Two of these plates span a robot's upper box, one at each end, and together carry a 15 kg cold box; that makes 40 a year, all alike. Measure x from the plate's outer end and y from the middle. Box walls stand at y = ±200, with M5 screws coming in sideways at x = 39 and 109, 6 mm below the plate's top. A stop bar 12 mm wide and 340 mm long stands on top at x = 14, with M5 threads in its underside at y = ±40 and ±140. The cold box is fixed by M6 screws at x = 134, y = ±170. At the front end a camera holder hangs below from M4 screws at x = 14, y = ±64. Keep the plate within 170 mm of length, so that the bay between the two stays open.

Screws enter the plate's ends from the side, so it needs thickness more than strength. A 12 mm bar of 6061 leaves 3.5 mm above and below an M5 thread. It is sawn, milled to 400 mm, and drilled in a jig.

Solid, it would weigh 1.9 kg. Three pockets milled from below, 92 x 112 mm and 9 mm deep, take out 0.75 kg and leave a 3 mm skin with 10 mm ribs between. The top stays flat for the cold box.

Half the load, 75 N in the middle of the 400 mm span, gives 7.5 N·m / 1725 mm³ = 4 MPa.

At 150 mm long, the plate keeps a solid 29 mm strip at each long edge. The outer strip takes the stop bar's countersunk screws and the camera holder's threads, the inner one the M6 threads. Both plates get every hole, so one drawing and one jig serve both ends.

CAD program (OpenSCAD, mm):

```openscad
// Top plate.

$fn = 96;
eps = 0.01;

SIDES = [-1, 1];
PITCH = 0.8;  // M5
CLEARANCE = 5.5;  // M5
SUNK_HEAD = 2.24;  // ISO 10642, in screw diameters
RUN_OUT = 3;  // pitches drilled past a blind thread

POCKET_R = 9;
BOX_Y = 200;
TOP_L = 150;
TOP_T = 12;
TOP_SCREW_X = [39, 109];
TOP_POCKET_X = TOP_L / 2;
TOP_POCKET = [92, 112];
TOP_POCKET_Y = [-122, 0, 122];
TOP_POCKET_DEEP = 9;
PAYLOAD_SPOTS = [for (s = SIDES) [134, s * 170]];  // M6 for the cold box
LIP_X = 14;
LIP_SCREW_Y = [-140, -40, 40, 140];
HOOD_SCREW_Y = [-64, 64];

// Threads are plain, at their major diameter.
module drill(d, depth) {
    translate([0, 0, -eps])
        cylinder(d = d, h = depth + eps);
}

module sunk_hole(d, depth) {
    head = SUNK_HEAD * d / 2;
    drill(CLEARANCE, depth);
    translate([0, 0, -eps])
        cylinder(r1 = head + eps, r2 = d / 2, h = head - d / 2 + eps);
}

module blind_tap(d, depth) {
    drill(d, depth);
    drill(d - PITCH, depth + RUN_OUT * PITCH);
}

module top_outline() {
    translate([0, -BOX_Y])
        square([TOP_L, 2 * BOX_Y]);
}

module top_pockets() {
    for (y = TOP_POCKET_Y)
        translate([TOP_POCKET_X, y])
            offset(r = POCKET_R)
                offset(delta = -POCKET_R)
                    square(TOP_POCKET, center = true);
}

module top_holes() {
    // lip
    for (y = LIP_SCREW_Y)
        translate([LIP_X, y, 0])
            sunk_hole(5, TOP_T + eps);

    // hood
    for (y = HOOD_SCREW_Y)
        translate([LIP_X, y, 0])
            drill(4, TOP_T + eps);

    // payload
    for (spot = PAYLOAD_SPOTS)
        translate(spot)
            drill(6, TOP_T + eps);

    // sides
    for (s = SIDES, x = TOP_SCREW_X)
        translate([x, s * BOX_Y, TOP_T / 2])
            rotate([s * 90, 0, 0])
                blind_tap(5, 10);
}

difference() {
    linear_extrude(TOP_T)
        top_outline();
    translate([0, 0, -eps])
        linear_extrude(TOP_POCKET_DEEP + eps)
            top_pockets();
    top_holes();
}
```
